Design the diagonal that ties the top rail of a welded side frame to the runner below it. Rail and runner are parallel 140 mm square tubes, one straight above the other, with 510 mm between the rail's underside and the runner's top. The rail's corners are rounded to 12 mm, the runner's to 8 mm.

Measured along the runner, the middle of the diagonal's head lies 271 mm nearer to the end post than the middle of its foot.

When the press works, up to 35 kN has to pass lengthwise between rail and runner. Assume that one diagonal takes all of it, in either direction. The frame stands outdoors and gets dragged over rough ground. Quantity: 120 a year.

A run of 271 mm over a height of 510 mm is a lean of 28 degrees. The 35 kN along the rail then becomes 35 / sin 28° = 75 kN along the diagonal.

I use 100 mm square tube with a 5 mm wall, in S235. Its section of about 1850 mm² sees 40 MPa, and at 578 mm long it is far too stocky to buckle. The size comes from the welds rather than the load: 100 mm on a 140 mm tube leaves 20 mm each side. Of that, 8 mm is flat on the rail before its corner begins, so the side fillets have a seat.

Both ends are sawn at the same 28 degrees, so they are parallel and the piece can be turned end for end in the jig. It is welded all round, which closes the tube, and painted with the frame.

CAD program (CadQuery, mm):

```python
"""Strut."""

import cadquery as cq
from math import cos, radians, tan

TUBE, TUBE_WALL, TUBE_CORNER = 140, 5, 8
STRUT = 100
RAIL_TOP = 790
STRUT_LEAN = 28
STRUT_L = (RAIL_TOP - 2 * TUBE) / cos(radians(STRUT_LEAN))
size = STRUT
length = STRUT_L
start = -STRUT_LEAN
end = -STRUT_LEAN
wall = TUBE_WALL
corner = TUBE_CORNER

bore = (
    cq.Workplane("XY", origin=(0, 0, -size))
    .rect(size - 2 * wall, size - 2 * wall)
    .extrude(length + 2 * size)
    .edges("|Z")
    .fillet(corner - wall)
)

# side view between the two mitred ends
mitre = (
    cq.Workplane("XZ")
    .polyline([
        (-size, -size * tan(radians(start))),
        (size, size * tan(radians(start))),
        (size, length + size * tan(radians(end))),
        (-size, length - size * tan(radians(end))),
    ])
    .close()
    .extrude(size, both=True)
)

tube = (
    cq.Workplane("XY", origin=(0, 0, -size))
    .rect(size, size)
    .extrude(length + 2 * size)
    .edges("|Z")
    .fillet(corner)
    .cut(bore)
    .intersect(mitre)
)

result = tube
```
